A door operator's hand wheel is put in gear by pushing it along its shaft. This part takes the push from a fork that doesn't turn and passes it on through a bearing. Measure from the face that the fork touches, plus toward the wheel.

- Shaft: 19 mm, turning.
- Bearing to be held: a flanged bush, 25.4 mm outside, flange 32 × 3 mm on the wheel's side.
- Fork: two prongs 28 mm apart, one on each side of the shaft. They come from above and end 2 mm below the shaft's axis, where each is 11 mm wide.
- Push 85 N at full stroke, against the wheel's return spring; up to 350 N when the wheel's dogs land end-on on the shaft's cross pin and the release is pulled with 100 N. Stroke 8.9 mm away from the operator's side plate.
- The part must not turn with the shaft. The side plate is 3 mm thick, with its outer face at −19.75 at rest, and may be given an opening.
- A ring and a bearing flange, up to 32 mm across, sit on the shaft between part and plate.
- Indoors, 3,000 a year.

The part has to hold a bearing, offer the fork a flat face and stay upright. One bent strip of 3 mm DC01 steel does all three.

The face is 44 mm square with rounded corners, so each prong bears on it over a width of 8 mm. The bush is pressed into a 25.4 mm seat, reamed after bending, and its flange passes the push on. At 350 N each prong gives 175 N. Taken at the face's edge, 9.3 mm out from the seat, and by only 20 mm of the sheet's height, that makes a bending stress of 175 × 9.3 / (20 × 3² / 6) = 54 MPa; DC01 yields at 140 MPa or more.

Below the face, the strip narrows to 25 mm and bends back as a tail, 38 mm long. It runs through a window in the side plate and keeps the part from turning, with no guide pin or extra piece. The tail's upper side lies 37 mm below the axis, well clear of the ring and flange. At full stroke it still reaches 6 mm past the plate's inner face, so it can't drop out.

The blank is laser cut; the finished part is tumbled and zinc plated.

CAD program (CadQuery, mm):

```python
"""Release holder."""

import cadquery as cq

INCH = 25.4
HEAVY = 3
CLUTCH_BORE = 19.05
CLUTCH_BEARING = (CLUTCH_BORE, INCH, 32, 3, 12)
HOLDER_R = 22
HOLDER_DROP = 40
TAIL_W = 25
TAIL_L = 38


# the bent sheet, at full width
holder = (
    cq.Workplane("XZ")
    .workplane(offset=-HOLDER_R)
    .polyline([
        (0, HOLDER_R),
        (HEAVY, HOLDER_R),
        (HEAVY, -HOLDER_DROP),
        (-TAIL_L, -HOLDER_DROP),
        (-TAIL_L, HEAVY - HOLDER_DROP),
        (0, HEAVY - HOLDER_DROP),
    ])
    .close()
    .extrude(2 * HOLDER_R)
    .edges("|Y and >X and <Z")
    .fillet(2 * HEAVY)
    .edges(cq.selectors.NearestToPointSelector((0, 0, HEAVY - HOLDER_DROP)))
    .fillet(HEAVY)
)

# the outline of the face and its tail, seen along X
tail = cq.Workplane("XY").box(2 * TAIL_L, TAIL_W, HOLDER_DROP).translate((0, 0, -HOLDER_DROP / 2))
face = (
    cq.Workplane("XY")
    .box(2 * TAIL_L, 2 * HOLDER_R, 2 * HOLDER_R)
    .edges("|X")
    .fillet(8)
    .union(tail)
    .edges(cq.selectors.BoxSelector(
        (-1, -TAIL_W / 2 - 0.1, -HOLDER_R - 0.1),
        (1, TAIL_W / 2 + 0.1, -HOLDER_R + 0.1),
    ))
    .fillet(1)
)

result = (
    holder.intersect(face)
    .faces(">X")
    .workplane(origin=(0, 0, 0))
    .hole(CLUTCH_BEARING[1])
)
```
